Leads in a robot's upper arm are threaded and joined through an oval window, and this lid closes it without visible fasteners. The window is 41 x 48 mm in a flat wall 2.4 mm thick. Around it, a rebate 1.3 mm deep and 47.6 x 54.6 mm takes the lid's edge. The nearest part inside lies 16 mm behind the wall's outer face. The lid must come off again for service; a thin screwdriver can reach its inner side through the open top of the arm. It carries no load beyond a touch, should continue the arm's rounded look, and is needed 40 times a year.

Snap springs replace screws, and powder-printed PA12 is tough enough to make them in one piece with the lid. The lid is 47 x 54 mm, which leaves 0.3 mm all round in the rebate. It is domed 7.5 mm high, with a wall that grows from 2.4 mm at the crown to 5.1 mm at the hollow's edge, and painted.

A straight hook would have little length to bend in. I fold each spring into a U, 10 mm deep and 0.9 mm thick, at the two ends of the long axis. It reaches 11.3 mm behind the wall's face, within the 16 mm available.

The barbs stand 0.8 mm beyond the window's edge and catch 0.2 mm behind the wall, so they engage in spite of print tolerance. At their corners they must move in by about 1.1 mm. Even if the outer leg did all the bending, its strain would be 3 x 0.9 x 1.1 / (2 x 7.9²) = 2.4%, and the inner leg shares it. Pressing the springs inward frees the lid.

The part in CadQuery (millimetres):

```python
"""Arm cap. Snaps into the window through which the arm's leads are threaded; a screwdriver through the shell's top presses its springs in."""

import math
import cadquery as cq

WALL = 2.4
LAP = 1.3
PLAY = 0.3  # round an inlaid cover
CAP = (23.5, 27)
CAP_CROWN = 7.5
CAP_LEDGE, CAP_BARB, CAP_LIFT = 3, 0.8, 0.2
CAP_SPRING = (10, 3.6, 0.9, 6)  # depth, span, thickness and width of its two U springs

depth, span, thick, width = CAP_SPRING
window = CAP[1] - CAP_LEDGE
edge = window * math.sqrt(1 - (width / 2 / (CAP[0] - CAP_LEDGE)) ** 2)  # where the barb's corners meet the window
hook, tip, catch = edge - PLAY, window + CAP_BARB, -WALL - CAP_LIFT


def arc_middle(top, end):
    """Middle of the arc that leaves (0, top) level and falls to end."""
    drop = top - end[1]
    radius = (end[0] ** 2 + drop**2) / (2 * drop)
    angle = math.atan2(drop, end[0])
    return radius * math.sin(angle), top - radius * (1 - math.cos(angle))


crown = (CAP[1], 0)
hollow = (hook - span - 0.5, -LAP)
dome = (
    cq.Workplane("XZ")
    .moveTo(0, CAP_CROWN)
    .threePointArc(arc_middle(CAP_CROWN, crown), crown)
    .lineTo(CAP[1], -LAP)
    .lineTo(*hollow)
    .threePointArc(arc_middle(CAP_CROWN - WALL, hollow), (0, CAP_CROWN - WALL))
    .close()
    .revolve(360, (0, 0, 0), (0, 1, 0))
)
oval = cq.Matrix([[CAP[0] / CAP[1], 0, 0, 0], [0, 1, 0, 0], [0, 0, 1, 0]])
cap = cq.Workplane(obj=dome.val().transformGeometry(oval))

bottom = -LAP - depth
bend = bottom + span / 2
spring = (
    cq.Workplane("YZ")
    .moveTo(hook - span, -LAP)
    .lineTo(hook - span, bend)
    .threePointArc((hook - span / 2, bottom), (hook, bend))
    .lineTo(hook, catch - 4.5)
    .lineTo(tip, catch - 0.8)
    .lineTo(tip, catch)
    .lineTo(hook, catch)
    .lineTo(hook, -LAP - 2 * PLAY)  # frees the outer leg
    .lineTo(hook - thick, -LAP - 2 * PLAY)
    .lineTo(hook - thick, bend)
    .threePointArc((hook - span / 2, bottom + thick), (hook - span + thick, bend))
    .lineTo(hook - span + thick, -LAP)
    .close()
    .extrude(width / 2, both=True)
)

result = cap.union(spring).union(spring.mirror("XZ"))
```
